Frame of a two-axis thumbstick, holding two crossed guides, their sensors and motor mounts. Origin at the pivot, z up, mm. Sizes are for the guide along x; the other side mirrors them across x=y.
- The joined guides drop in from above. End disc Ø7.5, face x=-6.8; beyond it a journal, Ø2.97, to x=-8.8, and a level tang, 2.4 wide, to x=-11.2. Hub Ø7.5 passes out at x=8, where a heel, 3.6 wide, down to z=-5.4, bears with 18 N.
- Glued bearing block, x=-8.83 to -6.83: Ø5, narrowing to 3.4 at z=4.5; 50 N sideways.
- Stop at ±18°: finger, x=-6.8 to -5.5, radius 7.7, its flank then upright at y=±3.75; 32 N.
- Potentiometer on x=-9; pegs Ø1.2 at y=±4.2.
- Motor mount against y=-13.2, x=6 to 10, z=-8 to 2.7, with 0.4 root radius at x=10; key 1 × 0.5 at z=-3; M2 bolts at x=8, z=-0.5 and -5.5, reaching 6.2 in.
- Gear from x=11.9; beside the arm, at y=-9.95, z=-6.97, the motor's shaft from x=10.5 and its pinion, Ø3.9, from x=10.7.
- Board under z=-8; 1.6 mm screws, 3.8 in, only at (7.2, 7.2) and (5.4, -5.4).
- Ten a year.

Ten frames a year, with walls, arms and ledges in every direction, are a case for printing, in tough resin. Only the arms' threads and the potentiometers' peg holes are cut afterwards.

The frame is a ring of four 2 mm walls, 19 mm square outside. The guides drop in from above, so each gear wall has a U-shaped notch, 0.3 mm clear of the hub, and each sensor wall a slot that follows the bearing block with 0.05 mm for glue. The slot narrows toward the top, so the block can't lift out. The walls run down to the board at z = -8, which leaves 5.4 mm under each bearing.

A ledge along the foot of each sensor wall has a 7.5 mm gap. The finger's upright flank lands flat on its side at 18°. A sill backs the gear wall below the heel.

Each mount gets a 4 mm thick arm, tapped M2 along its length 7 mm deep, with a keyway and a roof over the mount's leg. Two lugs inside the ring take the board's screws.

CAD program (CadQuery, mm):

```python
"""Body. Gimbal frame: two potentiometer walls, two gear walls, and an arm for each motor mount."""

from math import acos, atan, cos, hypot, radians, sin
import cadquery as cq

HUB_D = 7.5
END_PLAY = 0.1
PRINT_GAP = 0.3
HOLE_STOCK = 0.1  # the holes for the potentiometers' pegs are drawn as printed, this much under the drill that sizes them
POT_WALL, GEAR_WALL, WALL = 7, 8, 2  # inner faces, thickness
BODY_TOP, BODY_BOTTOM = 4.5, -8  # all four walls reach down to the board, which leaves 5.4 under each bearing
CORNER_R = 4
ARM_THICKNESS, ARM_END, ARM_ROOF_END, ARM_ROOT, ARM_ROOT_TOP = 4, 13.2, 15.4, 5, 2
BODY_OUT = GEAR_WALL + WALL
BOLT_AT, BOLT_HEIGHTS = BODY_OUT - ARM_THICKNESS / 2, (-0.5, -5.5)
KEY_WIDTH, KEY_DEPTH = 1.2, 0.7  # locates each mount on its arm
KEY_HEIGHT = sum(BOLT_HEIGHTS) / 2
LEDGE_EDGE, STOP_TOP, SILL_TOP = 5.3, -4.5, -6  # ledges along the foot of the walls
M2 = 2
M2_PITCH = 0.4
M2_CLEAR = 2.2
M2_DRILL_DEPTH = 7.7
M16_CLEAR = 1.8
BLOCK_D = 5
BLOCK_TOP_WIDTH = 3.4
BLOCK_GAP = 0.05
MOUNT_TOP = 2.7
LIP_ROOT_R = 0.4
LEAD_IN = 0.3
POT_PEG_HOLE = 1.25
POT_PEG_AT = 4.2
POT_AT = POT_WALL + WALL
BOARD_SCREWS = ((7.2, 7.2), (-5.4, 5.4))
BOARD_LUG_D, BOARD_LUG_HEIGHT, BOARD_PILOT = 3.3, 4.4, 1.3


def block_outline(plane, gap=0.0):
    """Round about the journal, and narrowing to the wall's top, so that the wall holds it down."""
    radius, top = BLOCK_D / 2 + gap, BLOCK_TOP_WIDTH / 2 + gap
    lean = atan(BODY_TOP / top) - acos(radius / hypot(top, BODY_TOP))
    x, y = radius * cos(lean), radius * sin(lean)
    return (
        plane.moveTo(-x, y)
        .threePointArc((0, -radius), (x, y))
        .lineTo(top, BODY_TOP)
        .lineTo(-top, BODY_TOP)
        .close()
    )


def corner_point(radius, angle):
    centre = CORNER_R - POT_AT
    return centre + radius * cos(radians(angle)), centre + radius * sin(radians(angle))


# The two walls that carry the guide along x, and the arm of its mount
height = BODY_TOP - BODY_BOTTOM
body = (
    cq.Workplane("XY", origin=(0, 0, BODY_BOTTOM))
    .moveTo(-POT_WALL, GEAR_WALL)
    .lineTo(-POT_AT, GEAR_WALL)
    .lineTo(*corner_point(CORNER_R, 180))
    .threePointArc(corner_point(CORNER_R, 202.5), corner_point(CORNER_R, 225))
    .lineTo(*corner_point(CORNER_R - WALL, 225))
    .threePointArc(corner_point(CORNER_R - WALL, 202.5), corner_point(CORNER_R - WALL, 180))
    .close()
    .extrude(height)
)
gear_wall = cq.Workplane("XY", origin=(GEAR_WALL, -POT_AT, BODY_BOTTOM)).box(
    WALL, POT_AT + BODY_OUT, height, centered=False
)
arm = cq.Workplane("XY", origin=(BODY_OUT - ARM_THICKNESS, -ARM_ROOF_END, BODY_BOTTOM)).box(
    ARM_THICKNESS, ARM_ROOF_END - POT_WALL, height, centered=False
)
arm_root = cq.Workplane("XY", origin=(BODY_OUT - ARM_THICKNESS, -POT_WALL, BODY_BOTTOM)).box(
    ARM_THICKNESS, POT_WALL - ARM_ROOT, ARM_ROOT_TOP - BODY_BOTTOM, centered=False
)
body = body.union(gear_wall).union(arm).union(arm_root)

# Seat and keyway for the mount's leg under the arm's end
seat_height = MOUNT_TOP + END_PLAY - BODY_BOTTOM
seat = cq.Workplane("XY", origin=(BODY_OUT - ARM_THICKNESS, -ARM_ROOF_END, BODY_BOTTOM)).box(
    ARM_THICKNESS, ARM_ROOF_END - ARM_END, seat_height, centered=False
)
lip_root = (
    cq.Workplane("XY", origin=(0, 0, BODY_BOTTOM))
    .polyline([(BODY_OUT - LIP_ROOT_R, -ARM_END), (BODY_OUT, -ARM_END), (BODY_OUT, LIP_ROOT_R - ARM_END)])
    .close()
    .extrude(seat_height)
)
keyway = cq.Workplane("XY", origin=(BOLT_AT, -ARM_END, KEY_HEIGHT)).box(ARM_THICKNESS, 2 * KEY_DEPTH, KEY_WIDTH)
body = body.cut(seat).cut(lip_root).cut(keyway)

# Ledge whose gap stops the guide's finger at both ends of the swing, and the sill that backs the gear wall under the heel
ledge = (
    cq.Workplane("XY", origin=(-POT_WALL, -POT_WALL, BODY_BOTTOM))
    .box(POT_WALL - LEDGE_EDGE, POT_WALL + GEAR_WALL, STOP_TOP - BODY_BOTTOM, centered=False)
    .cut(cq.Workplane("XY").box(2 * POT_AT, HUB_D, -2 * BODY_BOTTOM))
    .edges("|X and >Z")
    .filter(lambda e: abs(e.Center().y) < HUB_D / 2 + LEAD_IN)
    .chamfer(LEAD_IN)
)
sill = cq.Workplane("XY", origin=(LEDGE_EDGE, -POT_WALL, BODY_BOTTOM)).box(
    GEAR_WALL - LEDGE_EDGE, POT_WALL + GEAR_WALL, SILL_TOP - BODY_BOTTOM, centered=False
)
body = body.union(ledge).union(sill)

# Notch for the hub, seat for the bearing block, and holes for the potentiometer's pegs
notch_width = HUB_D + 2 * PRINT_GAP
notch = (
    cq.Workplane("YZ", origin=(GEAR_WALL, 0, 0))
    .center(0, BODY_TOP)
    .slot2D(2 * BODY_TOP + notch_width, notch_width, 90)
    .extrude(WALL)
)
block_seat = block_outline(cq.Workplane("YZ", origin=(-POT_AT, 0, 0)), BLOCK_GAP).extrude(WALL)
body = (
    body.cut(notch)
    .cut(block_seat)
    .copyWorkplane(cq.Workplane("ZY", origin=(-POT_AT, 0, 0)))
    .pushPoints([(0, -POT_PEG_AT), (0, POT_PEG_AT)])
    .cskHole(POT_PEG_HOLE - HOLE_STOCK, POT_PEG_HOLE + 2 * LEAD_IN, 90, depth=WALL)
)
body = body.edges("|X and >Z").filter(lambda e: abs(e.Center().y) < ARM_ROOT).chamfer(LEAD_IN)

# The walls and arm for the guide along y are their mirror image across the diagonal
body = body.union(body.mirror((1, -1, 0)))

# Two holes in each arm, printed at the core size and tapped M2
body = (
    body.copyWorkplane(cq.Workplane("ZY", origin=(-ARM_END, BOLT_AT, 0)))
    .pushPoints([(z, 0) for z in BOLT_HEIGHTS])
    .cskHole(M2 - M2_PITCH, M2_CLEAR, 90, depth=M2_DRILL_DEPTH)
    .copyWorkplane(cq.Workplane("XZ", origin=(BOLT_AT, -ARM_END, 0)))
    .pushPoints([(0, z) for z in BOLT_HEIGHTS])
    .cskHole(M2 - M2_PITCH, M2_CLEAR, 90, depth=M2_DRILL_DEPTH)
)

# Lugs for the terminal board's thread-forming screws
underside = cq.Workplane("YX", origin=(0, 0, BODY_BOTTOM))
lugs = underside.pushPoints(BOARD_SCREWS).circle(BOARD_LUG_D / 2).extrude(-BOARD_LUG_HEIGHT)
body = (
    body.union(lugs)
    .copyWorkplane(cq.Workplane("YX", origin=(0, 0, BODY_BOTTOM)))
    .pushPoints(BOARD_SCREWS)
    .cskHole(BOARD_PILOT, M16_CLEAR, 90, depth=BOARD_LUG_HEIGHT)
)

result = body
```
